Four radios ride above an electronics box, on a drawer that slides inside a boat's hull. This part carries them.

Datum: the box's centre.
- It stands on four spacers with M4 threads in their tops, 87 mm fore and aft, 76 mm either side.
- Screw heads on the box's lid come to 7.5 mm below the spacers' tops.
- Each radio is 80 x 44 mm, with M4 lug holes 46 mm fore and aft. Their centres are 28 and 84 mm either side.
- The radios weigh 0.43 kg together. Each must come off singly, from above.
- The drawer passes an opening that reaches 114 mm either side.
- Damp, salt air; capsize possible.

Make 60 a year.

With under half a kilogram to carry, the shelf can be thin: 2 mm 5052 aluminium, laser-cut flat and anodised.

The box below leaves no room for fingers or a spanner, so each radio screws into two clinched M4 nuts, set in 5.4 mm holes. The nuts stand 2 mm below the sheet. An M4 x 8 screw through a 3 mm lug ends 3 mm below it, still 4.5 mm above the lid's screw heads.

Width is 212 mm, just enough to back the outer radios fully, and it leaves 8 mm on each side as the drawer passes the opening. Length is 188 mm, which puts 7 mm of metal beyond the centres of the four 4.5 mm spacer holes. Corners are rounded to 6 mm.

The model, in OpenSCAD:

```openscad
// Radio shelf.

$fn = 96;

M4_HOLE = 4.5;
SHEET_T = 2;
CLINCH_HOLE = 5.4;  // M4
BOX_LUGS = [for (x = [-87, 87], y = [-76, 76]) [x, y]];
SHELF = [188, 212];
SHELF_R = 6;
// x, y, length
RADIOS = [
    [0, -84, 80],  // Control receiver
    [0, -28, 80],  // Telemetry radio
    [0, 28, 80],   // Video radio
    [0, 84, 80]    // Cellular modem
];
UNIT_LUG = 6;

SHELF_NUTS = [
    for (unit = RADIOS, way = [-1, 1])
        [unit[0] + way * (unit[2] / 2 + UNIT_LUG), unit[1]]
];

module holes(places, diameter) {
    for (place = places)
        translate(place) circle(d = diameter);
}

module rounded_rectangle(size, radius) {
    offset(r = radius) offset(delta = -radius) square(size, center = true);
}

linear_extrude(SHEET_T)
    difference() {
        rounded_rectangle(SHELF, SHELF_R);
        holes(BOX_LUGS, M4_HOLE);
        holes(SHELF_NUTS, CLINCH_HOLE);
    }
```
